- Passes a robot joint's torque from its gear to the next arm link: 204 N m peak.
- Datum: the gear's output face. It has a 63 mm bore, free to 2.5 mm deep, and twelve M4 threads on 76 mm.
- The link sits 11 mm above the datum. It has an 88 mm centring bore and a 7 mm web under a 2 mm steel ring, held by twelve M5 × 16 screws on 48 mm and a 4 mm dowel. These and the M4 screws are class 12.9.
- A hollow motor shaft, 26 mm across, ends 3.5 mm above the datum and turns at up to 2500 rpm. A 26 × 34 × 4 lip seal runs on it.
- A cable tube turns with the output. It is pressed into 21.5 mm and has a 23 mm collar, 1.1 mm thick, that must end below the link's face.
- Gear grease stays in the gear and off the clamped faces; purge air stays inside the link.
- 600 a year, two per robot.

Both screw circles must fit in 11 mm of height, and both go in from the link's side. The M4 screws at 6 kN carry 12 × 6000 × 0.1 × 0.038 = 274 N m, with friction taken low beside the greased gear, and the M5 at 9 kN carry 389 at a friction of 0.15, against a 204 peak. An M4 head then presses with 6000 / 22.6 = 265 MPa, about where 6061 yields. So I use 7075-T6 and turn, drill and tap it.

The M4 heads sit 4.4 mm deep, below the link's face, with 6.6 mm of metal under them. The M5 core holes are 10.3 mm deep. They end above the 2 mm spigot that centres the flange in the gear, so they stay closed.

The bore is stepped: 34 mm for the seal, 28 mm round the shaft's end, 21.5 mm for the tube, and a 23.5 mm recess for its collar.

One O-ring groove lies between spigot and M4 screws and keeps grease off the friction face. Another lies between the two screw circles, against the link.

The model, in CadQuery:

```python
"""Elbow output flange. z points to the link: the gear's output face, the datum, is at z = 37, and the link's face at z = 48."""

import cadquery as cq

SEAT_FIT = 0.1  # what a turned spigot is smaller than its bore in the milled seat of a casting
CENTRE = 0.02  # the same for the H6 spigots that keep gear, motor and cable tube on one axis
LEAD_IN = 0.5
EDGE = 0.3
PITCH = {2.5: 0.45, 3: 0.5, 4: 0.7, 5: 0.8, 6: 1}
CLEAR = {2.5: 2.9, 3: 3.4, 4: 4.5, 5: 5.5, 6: 6.6, 8: 9}
COUNTERBORE = {3: 6.2, 4: 8, 5: 9.5, 8: 17}  # M8 with an ISO 7089 washer
GROOVES = {1.5: (2, 1.15), 1: (1.4, 0.75)}  # width and depth for a static O-ring's cord, which they squeeze by a quarter
CORD = 1.5

nose_bore, nose_over, tube = 26, 1.5, 20
nose_seal = (26, 34, 4)
BOLTS = 12  # in the gear's flange and in its output
SPIGOT = 2  # depth of the output flange's spigot in the gear
TUBE_COLLAR = 1.2

case_flange, gear_length, flexspline = 3, 34, 61
output_circle, output_screw = 76, (4, 12)
flange_diameter, flange_height, flange_ring = 88, 11, 59
grease_ring = (67.5, CORD)
link_circle, link_bolts, link_screw, link_dowel = 48, 12, (5, 16), (4, 12)
clamp_ring, web = 2, 7

gear_face = case_flange + gear_length
link_face = gear_face + flange_height
low = gear_face - SPIGOT
nose = low + nose_seal[2]
tube_seat = nose + nose_over + 0.8

link_thread = link_screw[1] - web - clamp_ring + 1.6 * PITCH[link_screw[0]]
drilled_depth = link_thread + 2.5 * PITCH[link_screw[0]]  # Depth of the core hole under a blind thread.
dowel_depth = 0.6 * link_dowel[1]  # How deep a link dowel stands in its blind hole.
output_seat = link_face - output_screw[0] - 0.4


def face_groove(diameter, z, cord=CORD):
    """An O-ring groove in a face that looks up."""
    width, depth = GROOVES[cord]
    return (
        cq.Workplane("XY", origin=(0, 0, z - depth))
        .circle((diameter + width) / 2)
        .circle((diameter - width) / 2)
        .extrude(depth)
    )


spigot = (
    cq.Workplane("XY", origin=(0, 0, low))
    .circle((flexspline + 2 - CENTRE) / 2)
    .extrude(SPIGOT)
    .faces("<Z").edges().chamfer(LEAD_IN)
)

flange = (
    cq.Workplane("XY", origin=(0, 0, gear_face))
    .circle((flange_diameter - SEAT_FIT) / 2)
    .extrude(flange_height)
    .faces(">Z").edges().chamfer(LEAD_IN)
    .faces("<Z").edges().chamfer(EDGE)
    .union(spigot)
)

# seats of the cable tube and the nose seal
flange = (
    flange
    .faces(">Z").workplane(origin=(0, 0, 0))
    .cboreHole(tube + 1.5, tube + 3.5, TUBE_COLLAR)
    .faces("<Z").workplane(origin=(0, 0, 0))
    .cboreHole(nose_bore + 2, nose_seal[1], nose - low, tube_seat - low)
    .faces(">Z").edges(cq.selectors.RadiusNthSelector(0)).chamfer(EDGE)
    .faces("<Z").edges(cq.selectors.RadiusNthSelector(0)).chamfer(EDGE)
)

# output screws, link threads and the link dowel, drilled on a little under the reamer
flange = (
    flange
    .faces(">Z").workplane(origin=(0, 0, 0))
    .polarArray(output_circle / 2, 180 / BOLTS, 360, BOLTS)
    .cboreHole(CLEAR[output_screw[0]], COUNTERBORE[output_screw[0]], link_face - output_seat)
    .faces(">Z").workplane(origin=(0, 0, 0))
    .polarArray(link_circle / 2, 180 / link_bolts, 360, link_bolts)
    .cboreHole(link_screw[0] - PITCH[link_screw[0]], link_screw[0], link_thread, drilled_depth)
    .faces(">Z").workplane(origin=(0, 0, 0))
    .pushPoints([(link_circle / 2, 0)])
    .cboreHole(link_dowel[0] - 0.2, link_dowel[0], dowel_depth, dowel_depth + 0.6)
)

result = (
    flange
    .cut(face_groove(flange_ring, link_face))
    .cut(face_groove(grease_ring[0], gear_face + GROOVES[grease_ring[1]][1], grease_ring[1]))
)
```
